Two triacs with insulated tabs stand side by side on a horizontal circuit board, and this part cools and supports them without a fan in air of up to 60 °C. Normally only one conducts, for some 30 ms, but if a relay sticks it may give off 48 W for a minute, in which the part should warm by less than 40 K. Measured from the midpoint between the triacs, on the plane of their tabs and the board's upper face, the tabs' M3 screw holes are at x ±20 mm, 21.5 mm up; M3 screws come up through the 2 mm board at x ±35 mm, 3 mm behind the tabs' plane. There is room for 130 mm of width, 30 mm behind the plane and 70 mm of height, and 6,000 are needed a year.

A minute at 48 W is 2,880 J, so stored heat matters more here than steady cooling. I take a 6063-T6 aluminium extrusion with a base 92.6 × 5 mm and ten fins 20 mm long, 883 mm² in section. Sawn 50 mm high, it weighs 119 g and stores about 107 J/K, which makes the rise 27 K even if no heat leaves it.

The fins stand upright at 10 mm pitch, so warm air can rise between them. They taper from 2.6 to 1.6 mm.

The triacs' tapped holes go through the base between two fins, so drill and tap run out into free space. The two holes for the board screws are drilled up into the sawn end, threaded 8 mm deep. They lie in line with a fin, which backs them where the base alone would leave only 0.5 mm. The piece is sawn, drilled, tapped and anodised black, and the flat front face takes both tabs.

The part in FreeCAD (millimetres):

```python
"""Heat sink."""

import FreeCAD as App
import Part
from FreeCAD import Vector

TRIAC_HOLE_Z = 21.5
SINK_H, SINK_BASE, SINK_D, FIN_T, FIN_PITCH, FINS = 50, 5, 25, 2, 10, 10
SINK_TAPS, SINK_FEET, FOOT_DEPTH = (-20, 20), [(-35, 3), (35, 3)], 8


def sink_outline():
    """A flat base with tapered fins behind it."""
    xs = [FIN_PITCH * (i - (FINS - 1) / 2) for i in range(FINS)]
    fins = [p for x in xs for p in ((x - FIN_T * 0.65, SINK_BASE), (x - FIN_T * 0.4, SINK_D), (x + FIN_T * 0.4, SINK_D), (x + FIN_T * 0.65, SINK_BASE))]
    return [(fins[0][0], 0), (fins[-1][0], 0), *fins[::-1]]


points = [Vector(x, y, 0) for x, y in sink_outline()]
sink = Part.Face(Part.makePolygon(points + points[:1])).extrude(Vector(0, 0, SINK_H))
taps = [Part.makeCylinder(1.5, SINK_BASE, Vector(x, 0, TRIAC_HOLE_Z), Vector(0, 1, 0)) for x in SINK_TAPS]
feet = [Part.makeCylinder(1.5, FOOT_DEPTH, Vector(x, y, 0)) for x, y in SINK_FEET]
feet_tips = [Part.makeCylinder(1.25, FOOT_DEPTH + 1.5, Vector(x, y, 0)) for x, y in SINK_FEET]
for hole in taps + feet + feet_tips:
    sink = sink.cut(hole)

result = sink
Part.show(result)
```
